Small job, large number: 2,500 a year, five per product. A motor control board, 33 x 12 mm, is held by two screws at one end only. The rest of it reaches out over a round motor with a steel case of 13 mm diameter.

Measure from the line through the two screws. The board runs on for 30 mm. The top of the motor's case is 0.5 mm below the board's underside and parallel to it. The free end must not buzz or touch the case, and it should be supported about 24 mm from the screws. The motor gets warm and vibrates; the force is only the board's own weight in a knock. Nothing may lift the board and bend it at its screws. The piece is glued to the underside of the board, which is 0.8 mm thick.

The piece fills a gap of 0.5 mm, insulates and damps. Silicone sheet of 0.5 mm does this, and it stands the motor's warmth. Only silicone adhesive holds on it, in a thin smear. Sheet and smear together may come out 0.1 mm too thick and lift the board by as much. At its screws that is 3 x 22,000 MPa x 0.8 x 0.1 / (2 x 24²), about 5 MPa, where the board stands some hundreds. That breaks nothing, but the board may not be lifted at all, so the piece as drawn misses this need. Its sheet must be 0.3 mm thick. Neutral-curing silicone adhesive, which spares the board's copper, then fills the other 0.2 mm and sets while the board is screwed down and lies flat.

It is 8 mm long and 6 mm wide. The case is round, so only a line along its top touches the sheet; 3 mm to the side the case has already fallen away by 0.7 mm. More width would add nothing, while the 8 mm of length gives a steady line of support. Centred at 24 mm, the piece ends 2 mm before the board's edge.

The corners have a radius of 1 mm, so they do not start to peel. At 2,500 a year a simple punch pays: the pieces are stamped from strip in one stroke.

CAD program (FreeCAD, mm):

```python
"""Board cushion. The origin is the middle of the side that lies on the motor, 24 mm from the line through the board's screws; x runs along the board, z toward it."""

import FreeCAD as App
import Part
from FreeCAD import Vector

CUSHION = (8, 6, 0.5)
PAD_CORNER = 1


def soft_pad(length, width, thickness):
    pad = Part.makeBox(length, width, thickness, Vector(-length / 2, -width / 2, 0))
    upright = [e for e in pad.Edges if e.BoundBox.ZLength > thickness / 2]
    return pad.makeFillet(PAD_CORNER, upright)


result = soft_pad(*CUSHION)
Part.show(result)
```
